The upper arm of our wash-down robot is open on both sides near the elbow: a belt drive on the left, cables on the right. Both openings need a removable cover.

Take the elbow axis as datum, with y along the arm and negative toward the shoulder. The rim on each side is a long oval: 55 mm radius round (0, 0) and round (0, -189), joined by straight edges. Eight M4 threads, 9 mm deep, lie at (±50, -189), (±50, -100), (±50, -7), (0, 50) and (0, -239). A gasket takes up 0.8 mm.

Above the cover's seating face, the belt side needs 13.2 mm for pulleys at (0, 0) and (0, -180), the larger 20.5 mm in radius, and 14.2 mm for the longest shaft. The cables need about 14 mm near (0, -45). The covers are hosed daily and knocked now and then. Total 800 a year, and fewer different spares would please the customer.

Rim and screws are symmetrical about the arm's long axis, so one cover can serve both sides if it makes room for either content. That halves the patterns and the spares.

It is sand cast in A356, faced, drilled and painted. The rim is upright for the first 8 mm; above it the sides slope in to a vaulted roof 21.5 mm high. The roof is 4 mm thick, so 17.5 mm is free along the middle and 16.7 mm at the edge of the larger pulley, 3.5 mm more than it needs.

Over the elbow axis a ribbed boss rises to about 30 mm. It stiffens the elbow end and gives the shaft there more room.

The screw seats lie 6 mm above the joint, in 10 mm notches that open toward the edge. An M4 × 14 has 14 - 6 - 0.8 = 7.2 mm of thread. Solid bosses under the seats carry the clamping force straight to the gasket.

The part in CadQuery (millimetres):

```python
"""Arm cover."""

import math
import cadquery as cq

DRAFT = math.tan(math.radians(1.2))
STOCK = 2.5
LIGHT_WALL = 5
COVER_WALL = 4
CORE_REACH = 8  # how far a core runs out of an opening
CLEARANCE = 4.5
ARM_R = 55
ARM_LOBE = -189
ARM_SCREWS = [(50, ARM_LOBE), (50, -100), (50, -7), (0, 50), (-50, -7), (-50, -100), (-50, ARM_LOBE), (0, ARM_LOBE - 50)]
DOME_STEP, RIB_WIDTH = 1.5, 3
RIM, HEIGHT, BEVEL, CROWN, SEAT, NOTCH = 8, 21.5, 21, 260, 6, 10
FOOT = [("round", 0, 0, 42), ("corner", -33, -62, 130), ("round", 0, -107, 3), ("corner", 33, -62, 130)]
PLATEAU = [("round", 0, 0, 35), ("corner", -26, -56, 120), ("round", 0, -92, 2), ("corner", 26, -56, 120)]
TOP, DOME, RISE, EYE = 24, 32, 4, 14
RIBS = range(0, 180, 60)  # each rib runs right across the dome


def arcs(rows, inset=0):
    """Start, middle and end of each arc of an outline that is set in by inset."""
    lines, found = [], []
    for (kind_a, ax, ay, ra), (kind_b, bx, by, rb) in zip(rows, rows[1:] + rows[:1]):
        ra = ra if kind_a == "round" else 0
        rb = rb if kind_b == "round" else 0
        way = math.atan2(by - ay, bx - ax) + math.asin((ra - rb) / math.hypot(bx - ax, by - ay))
        lines.append((way, math.sin(way) * ax - math.cos(way) * ay + ra - inset))
    for (kind, x, y, r), (way0, c0), (way1, c1) in zip(rows, lines[-1:] + lines, lines):
        turn = (way1 - way0) % math.tau
        radius = r - inset
        if kind == "corner":
            x = ((c1 - radius) * math.cos(way0) - (c0 - radius) * math.cos(way1)) / math.sin(turn)
            y = ((c1 - radius) * math.sin(way0) - (c0 - radius) * math.sin(way1)) / math.sin(turn)
        found.append([(x + radius * math.sin(way0 + turn * k), y - radius * math.cos(way0 + turn * k)) for k in (0, 0.5, 1)])
    return found


def outline(rows, inset, z):
    bends = arcs(rows, inset)
    path = cq.Workplane(origin=(0, 0, z)).moveTo(*bends[0][0]).threePointArc(*bends[0][1:])
    for start, middle, end in bends[1:]:
        path = path.lineTo(*start).threePointArc(middle, end)
    return path.close().val()


def slab(levels):
    """The arm's outline lofted through levels of (height, inset)."""
    wires = []
    for z, inset in levels:
        d = 2 * (ARM_R - inset)
        wires.append(cq.Workplane(origin=(0, ARM_LOBE / 2, z)).slot2D(d - ARM_LOBE, d, 90).val())
    return cq.Workplane(obj=cq.Solid.makeLoft(wires, True))


def revolved(points):
    return cq.Workplane("XZ").polyline(points).close().revolve(360, (0, 0, 0), (0, 1, 0))


def crown(radius, height):
    """What lies under a cover's vault."""
    return cq.Workplane("XZ", origin=(0, 600, height - radius)).circle(radius).extrude(1200)


def dome(radius, rise, z=0):
    ball = (radius**2 + rise**2) / (2 * rise)
    half = math.asin(radius / ball) / 2
    return (
        cq.Workplane("XZ", origin=(0, 0, z))
        .moveTo(0, rise)
        .threePointArc((ball * math.sin(half), rise - ball + ball * math.cos(half)), (radius, 0))
        .lineTo(radius, -1)
        .lineTo(0, -1)
        .close()
        .revolve(360, (0, 0, 0), (0, 1, 0))
    )


def axis_boss():
    """The drop-shaped plateau over a joint, with its ribbed dome and dimpled eye."""
    rim = TOP + DOME_STEP
    drop = cq.Solid.makeLoft([outline(FOOT, -1, HEIGHT - 8), outline(FOOT, 0, HEIGHT - 3.5), outline(PLATEAU, 0, TOP)], True)
    step = revolved([(0, TOP - 1), (DOME + 2.5, TOP - 1), (DOME + 0.5, rim), (0, rim)])
    ribs = cq.Workplane(origin=(0, 0, TOP - 1)).circle(EYE).extrude(3 * RISE)
    for angle in RIBS:
        ribs = ribs.union(
            cq.Workplane(origin=(0, 0, TOP - 1))
            .transformed(rotate=(0, 0, angle))
            .rect(2 * (DOME - 1), RIB_WIDTH)
            .extrude(3 * RISE)
        )
    ribs = ribs.intersect(dome(DOME + 4, RISE + 1, rim + 0.2))
    dimple = dome(EYE - 3, 2.5).rotate((0, 0, 0), (1, 0, 0), 180).translate((0, 0, rim + RISE + 1))
    return cq.Workplane(obj=drop).union(step).union(dome(DOME, RISE, rim)).union(ribs).cut(dimple)


def cover_bosses():
    r = NOTCH / 2 + 2.5
    boss = cq.Solid.makeCone(r, r + 2 * TOP * DRAFT, TOP + 2 * CORE_REACH, cq.Vector(0, 0, -2 * CORE_REACH))
    return cq.Workplane().pushPoints(ARM_SCREWS).eachpoint(lambda loc: boss.moved(loc))


skin = (
    slab([(-STOCK, 0), (RIM, 0.5), (HEIGHT + 1, BEVEL)])
    .edges(cq.selectors.BoxSelector((-100, -300, RIM - 0.1), (100, 100, RIM + 0.1)))
    .fillet(4)
    .intersect(crown(CROWN, HEIGHT))
    .union(axis_boss())
)

room = (
    slab([(-CORE_REACH, LIGHT_WALL), (RIM - 2, LIGHT_WALL + 0.5), (HEIGHT - 3, BEVEL + 2)])
    .intersect(crown(CROWN, HEIGHT - COVER_WALL))
    .union(revolved([(0, 12), (35, 12), (31, TOP - COVER_WALL), (13, TOP - 1), (0, TOP - 1)]))
    .cut(cover_bosses())
)

stock = cq.Workplane(origin=(0, ARM_LOBE / 2, 0)).rect(200, 400).extrude(-2 * STOCK)
notches = cq.Workplane(origin=(0, 0, SEAT)).pushPoints(ARM_SCREWS).circle(NOTCH / 2).extrude(28)
holes = cq.Workplane().pushPoints(ARM_SCREWS).circle(CLEARANCE / 2).extrude(SEAT + 1)

result = skin.cut(room).cut(stock).cut(notches).cut(holes)
```
